- Closes the lower end of a motorised strut and joins it to a ball stud. Datum: ball centre, z along the strut.
- Stud: shoulder Ø9 at z = 17, then a plain shank Ø5.98 to z = 29. The shank has a conical dimple on its -x side at z = 23.7.
- The strut slides onto the shank and must be locked and unlocked from the -x side with one M4 × 6 cone-point screw.
- Motor housing: 51 mm square, end face at z = 47, four M4 threads at ±21.5 mm, cavity 43 mm square. A slot for leads, 16 mm wide, cuts through its +x wall from the end face to z = 52.
- An encoder, Ø20 from z = 32 to 40, and a brake, Ø32 from z = 40 up with a 1.5 mm chamfer on its lower edge, stand out of the housing and need cover.
- A fixed Ø44 ring ends at z = 12, and the strut swings 12° over it.
- Load: 500 N along the strut.
- Indoors; 120 a year.

The shape has to be narrow at the ball and square at the motor. I turn a cone from Ø10 to Ø41 in 6061-T6 and mill the 51 mm flange, 4 mm thick, on the same piece. The narrow end stays clear of the fixed ring at full swing.

The inside is stepped to follow encoder and brake, so they take no extra strut length. The wall round them is just over 2 mm at its thinnest. A Ø42.9 spigot, 1 mm high, centres the cone between the cavity's walls to 0.05 mm, except toward +x: there the lead slot leaves it no wall to touch, and only the screws' 0.25 mm of play stops it. The cone is therefore held toward -x, against the whole wall, while its four screws are tightened.

Push goes from the end face to the stud's shoulder. The contact ring between Ø7 and Ø9 is 25 mm², so 500 N gives 20 MPa.

The M4 hole is at z = 24, 0.3 mm above the dimple. Its screw therefore bears on one flank and draws the cone down onto the shoulder. A Ø5 spot face lets the drill start square on the slope and leaves 4.8 mm of wall for thread.

CAD program (CadQuery, mm):

```python
"""Foot cone."""

import cadquery as cq

NECK_Z = 17
SHANK_D = 6
FOOT_M, FOOT_SCREW_L, FOOT_SCREW_Z, FOOT_TIP_D = 4, 6, 24, 1  # ISO 4027
DIMPLE_DEPTH, DIMPLE_OFFSET = 2, 0.3  # the screw's point bears on the dimple's far flank: it draws the cone onto the stud's shoulder, and clocks it
FOOT_SCREW_X = DIMPLE_DEPTH - SHANK_D / 2 - DIMPLE_OFFSET - FOOT_TIP_D / 2 - FOOT_SCREW_L
FOOT_SPOT_D = 5  # a spot face, level with the screw's end, on which the drill starts square
BOX, BOX_R, BOX_BOLT = 51, 2.5, 21.5
FLANGE_T, BOX_Z = 4, (47, 108)
CAVITY = 43
CONE_D = (10, 41)
CONE_ROOM, CONE_SPIGOT_H = ((10.8, 31), (10.8, 32), (15.2, 39.3), (16.8, 41)), 1  # radius and z of the room for encoder and brake
CLEAR = {2.5: 2.9, 3: 3.4, 4: 4.5, 5: 5.5, 6: 6.6}


def turned(points):
    """Revolves an outline of (radius, z) about z."""
    return cq.Workplane("XZ").polyline(points).close().revolve(360, (0, 0, 0), (0, 1, 0))


def square_flange(z):
    """The drilled flange, from z up."""
    return (
        cq.Workplane("XY", origin=(0, 0, z))
        .rect(BOX, BOX)
        .extrude(FLANGE_T)
        .edges("|Z")
        .fillet(BOX_R)
        .faces(">Z")
        .workplane()
        .rarray(2 * BOX_BOLT, 2 * BOX_BOLT, 2, 2)
        .hole(CLEAR[4])
    )


low, high = BOX_Z[0] - FLANGE_T, BOX_Z[0] + CONE_SPIGOT_H
spigot = CAVITY / 2 - 0.05
bore = SHANK_D / 2

body = turned([(0, NECK_Z), (CONE_D[0] / 2, NECK_Z), (CONE_D[1] / 2, low), (spigot, low), (spigot, high - 0.3), (spigot - 0.3, high), (0, high)])
room = turned([(0, NECK_Z), (bore + 0.5, NECK_Z), (bore, NECK_Z + 0.5), (bore, CONE_ROOM[0][1]), *CONE_ROOM, (CONE_ROOM[-1][0], high), (0, high)])
screw_hole = cq.Workplane("YZ", origin=(0, 0, FOOT_SCREW_Z)).circle(FOOT_M / 2).extrude(-BOX / 2)
spot_face = cq.Workplane("YZ", origin=(FOOT_SCREW_X, 0, FOOT_SCREW_Z)).circle(FOOT_SPOT_D / 2).extrude(-BOX / 2)

cone = square_flange(low).union(body).cut(room).cut(screw_hole).cut(spot_face)

result = cone
```
